A tilting camera housing hangs on two stub shafts in a fork, and all its wires leave through this one. Distances run outward from the head's middle plane. The aluminium housing ends at 24 mm and has a 10 mm bore, 6 deep. The fork holds a lip seal for a 14 mm shaft at 25 to 28 and a 12 x 21 x 5 mm bearing at 28 to 33. Beyond that lies a dry wire room. The stub goes in from outside, through an 18 mm hole, after the housing is in the fork, and must come out again for repair. The wires run in a rubber sleeve of 7 mm outside diameter. The load is 100 N across the stub; water stands at the seal. 100 are made each year.

The order of fitting gives the steps: nothing over 18 mm, and the press fit at the inner end. That end is 10.04 mm, 0.04 over the housing's bore, so friction alone holds it. A 14 mm track follows for the seal, then a 12 mm seat for the bearing.

The stub is hollow for the wires. The inner 8 mm of the bore are 6.75 mm, which grips the sleeve, and the outer 7 mm are threaded M8. A puller screws in there, and the 14 mm shoulder brings the bearing out with the stub. Even at the thinnest, about 1.6 mm of wall is left. Taking 100 N from the bearing's middle to the housing bends it by 0.65 N m, or 8 MPa.

Stainless 420 is used because the seal's lips need a hard track in dirty water. The stub is turned, drilled and tapped from bar, then hardened and ground.

The model, in CadQuery:

```python
"""Wire trunnion."""

import cadquery as cq

PITCH = {1.6: 0.35, 2: 0.4, 2.5: 0.45, 3: 0.5, 4: 0.7, 5: 0.8, 6: 1, 8: 1.25}
BEARINGS = {"6004": (20, 42, 12), "6201": (12, 32, 10), "3200": (10, 30, 14), "6803": (17, 26, 5), "6805": (25, 37, 7), "6801": (12, 21, 5)}
TIGHT = 0.04
FORK_IN = 24.5
TILT_LAND = 14
TILT_SEAL_W = 3
CAMERA_X = 24

TILT_SEAL_X = FORK_IN + 0.5
TILT_BEARING = TILT_SEAL_X + TILT_SEAL_W
BOSS_X = TILT_BEARING + BEARINGS["6801"][2]


def make_wire_trunnion():
    start = CAMERA_X - 6
    bore_step = BOSS_X - 7
    edge = 0.3
    spigot = (10 + TIGHT) / 2
    land = TILT_LAND / 2
    journal = 12 / 2
    tapped = (8 - PITCH[8]) / 2
    clear = 8 / 2

    # Half section (radius, z). Open edges get a lead-in chamfer.
    return (
        cq.Workplane("XZ")
        .polyline([
            (spigot - edge, start),
            (spigot, start + edge),
            (spigot, CAMERA_X),
            (land - edge, CAMERA_X),
            (land, CAMERA_X + edge),
            (land, TILT_BEARING - edge),
            (land - edge, TILT_BEARING),
            (journal, TILT_BEARING),
            (journal, BOSS_X - edge),
            (journal - edge, BOSS_X),
            (clear + edge, BOSS_X),
            (clear, BOSS_X - edge),
            (clear, bore_step),
            (tapped + edge, bore_step),
            (tapped, bore_step - edge),
            (tapped, start + edge),
            (tapped + edge, start),
        ])
        .close()
        .revolve(360, (0, 0, 0), (0, 1, 0))
    )


result = make_wire_trunnion()
```
